The shaft of a direct-drive servo motor turns at up to 6,000 rpm, delivers 0.36 N m at peak, and carries 76 N across and 39 N along it from a belt pulley. With the encoder-side face of the rear bearing as datum, that bearing (6 mm bore) runs from 0 to 6 mm, a magnet core with a 9 mm bore from 13.9 to 32.1 mm, and the front bearing (8 mm bore, inner ring 11.5 mm across) from 35.6 to 41.6 mm; the output end is 8 h6, stops at 66.5 mm and takes a 3 x 3 x 14 mm key centred at 57.5 mm, where the load acts. On the other side, an encoder hub with a 6 H6 bore, 5.4 mm deep, is clamped against the rear bearing by an M3 screw that enters the shaft by 4 mm; 10,000 a year.

Bending is worst in the middle of the front bearing: 76 N at 18.9 mm is 1,436 N mm, or 29 MPa on 8 mm. Plain C45 is ample, so stiffness and true seats matter more than strength. The shaft is turned with stock, then ground between centres.

One 10.5 mm collar, from 32.1 to 35.6 mm, stops both the core and the front bearing. From it the diameters only fall, so each part slides on from its own end. The core's seat is 9.02 mm for a press fit, and an 8 mm shoulder stops the rear bearing.

The hub seat is 5.995 mm and 5 mm long, shorter than the hub's bore, so the screw pulls the hub onto the bearing and not onto the shaft's end. That end's centre hole is also the start of the M3 thread. The keyway is 2.98 mm wide, so the key sits tight, and 1.8 mm deep.

CAD program (FreeCAD, mm):

```python
"""Shaft. z = 0 is the encoder end; the keyway faces +x."""

import math
import FreeCAD as App
import Part
from FreeCAD import Vector

COVER_H, REAR_H, FRAME_H, FRONT_H = 19.5, 9.5, 23, 7.5
SHAFT_D, SHAFT_OUT = 8, 25  # 40 mm servo flange: shaft 8 h6
LEAD_IN = 0.3
Z_REAR = COVER_H
Z_FRAME = Z_REAR + REAR_H
Z_FRONT = Z_FRAME + FRAME_H
Z_FACE = Z_FRONT + FRONT_H
STACK_SEAT_Z = 2.9
FRONT_SEAT_Z = 8.2
REAR_SEAT_Z = -1.5
FRONT_BEARING = dict(bore=8, outer=19, width=6, race=11.5)  # 698
REAR_BEARING = dict(bore=6, outer=17, width=6, race=9)  # 606
JOURNAL_FIT = 0.001  # the middle of j5; the tightest pair takes 0.008 of the bearings' C3 clearance of 0.008 to 0.023
WAVE_GAP = 0.6
Z_REAR_BEARING = Z_REAR + REAR_SEAT_Z
Z_WAVE = Z_FRONT + FRONT_SEAT_Z - WAVE_GAP
Z_FRONT_BEARING = Z_WAVE - FRONT_BEARING["width"]
STACK_H = 18.2
Z_STACK = Z_FRAME + STACK_SEAT_Z
CORE_BORE = 9
CORE_PRESS = 0.02
COLLAR_D, SHOULDER_D, HUB_SEAT_D = 10.5, 8, 5.995  # hub seat 6 g5
KEY_W = 3
KEY_L = 14
KEYWAY_DEPTH = 1.8
KEY_FROM_TIP = 2
KEYWAY_W, CENTRE_D = 2.98, 2  # keyway P9; centre hole for grinding
HUB_SCREW_D = 3
HUB_SCREW_PITCH = 0.5
END_TAP, END_DRILL, END_CENTRE_D = 5, 6.2, 3.6  # the centre hole at the encoder end is tapped for the hub screw
Z_SHAFT = 13
SHAFT_L = Z_FACE + SHAFT_OUT - Z_SHAFT
KEY_Z = SHAFT_L - KEY_FROM_TIP - KEY_L / 2
SHAFT_STEPS = [  # diameter, and where it ends, from the encoder end
    (HUB_SEAT_D, Z_REAR_BEARING - Z_SHAFT),
    (REAR_BEARING["bore"] + JOURNAL_FIT, Z_REAR_BEARING + REAR_BEARING["width"] - Z_SHAFT),
    (SHOULDER_D, Z_STACK - Z_SHAFT),
    (CORE_BORE + CORE_PRESS, Z_STACK + STACK_H - Z_SHAFT),
    (COLLAR_D, Z_FRONT_BEARING - Z_SHAFT),
    (FRONT_BEARING["bore"] + JOURNAL_FIT, Z_WAVE - Z_SHAFT),
    (SHAFT_D, SHAFT_L),
]


def lean(height, angle):
    return height * math.tan(math.radians(angle))


def rims(part, *where):
    """The circular edges about the axis at each (diameter, height)."""
    return [e for e in part.Edges if isinstance(e.Curve, Part.Circle) for d, z in where
            if abs(2 * e.Curve.Radius - d) < 0.003 and (e.Curve.Center - Vector(0, 0, z)).Length < 0.003]


def tapped_hole(d, pitch, thread, drill):
    """The room of a blind tapped hole that goes up from z = 0."""
    core = (d - pitch) / 2
    return Part.makeCylinder(d / 2, thread).multiFuse([
        Part.makeCylinder(core, drill),
        Part.makeCone(core, 0, lean(core, 20), Vector(0, 0, drill)),
    ])


thread = tapped_hole(HUB_SCREW_D, HUB_SCREW_PITCH, END_TAP, END_DRILL)

steps = []
start = 0
for diameter, end in SHAFT_STEPS:
    steps.append(Part.makeCylinder(diameter / 2, end - start, Vector(0, 0, start)))
    start = end
shaft = steps[0].multiFuse(steps[1:])
shaft = shaft.makeChamfer(LEAD_IN, rims(shaft, (HUB_SEAT_D, 0), (CORE_BORE + CORE_PRESS, Z_STACK - Z_SHAFT)))
shaft = shaft.makeChamfer(2 * LEAD_IN, rims(shaft, (SHAFT_D, SHAFT_L)))

for z, direction, diameter in ((0, 1, END_CENTRE_D), (SHAFT_L, -1, CENTRE_D)):  # centre holes
    shaft = shaft.cut(Part.makeCone(diameter / 2, 0, lean(diameter / 2, 60), Vector(0, 0, z), Vector(0, 0, direction)))
shaft = shaft.cut(thread)

x = SHAFT_D / 2 - KEYWAY_DEPTH
r = KEYWAY_W / 2
low, high = KEY_Z - KEY_L / 2, KEY_Z + KEY_L / 2
a, b = Vector(x, -r, low + r), Vector(x, r, low + r)
c, d = Vector(x, r, high - r), Vector(x, -r, high - r)
slot = Part.Wire([
    Part.Arc(a, Vector(x, 0, low), b).toShape(),
    Part.LineSegment(b, c).toShape(),
    Part.Arc(c, Vector(x, 0, high), d).toShape(),
    Part.LineSegment(d, a).toShape(),
])
shaft = shaft.cut(Part.Face(slot).extrude(Vector(KEY_W, 0, 0)))

result = shaft
Part.show(result)
```
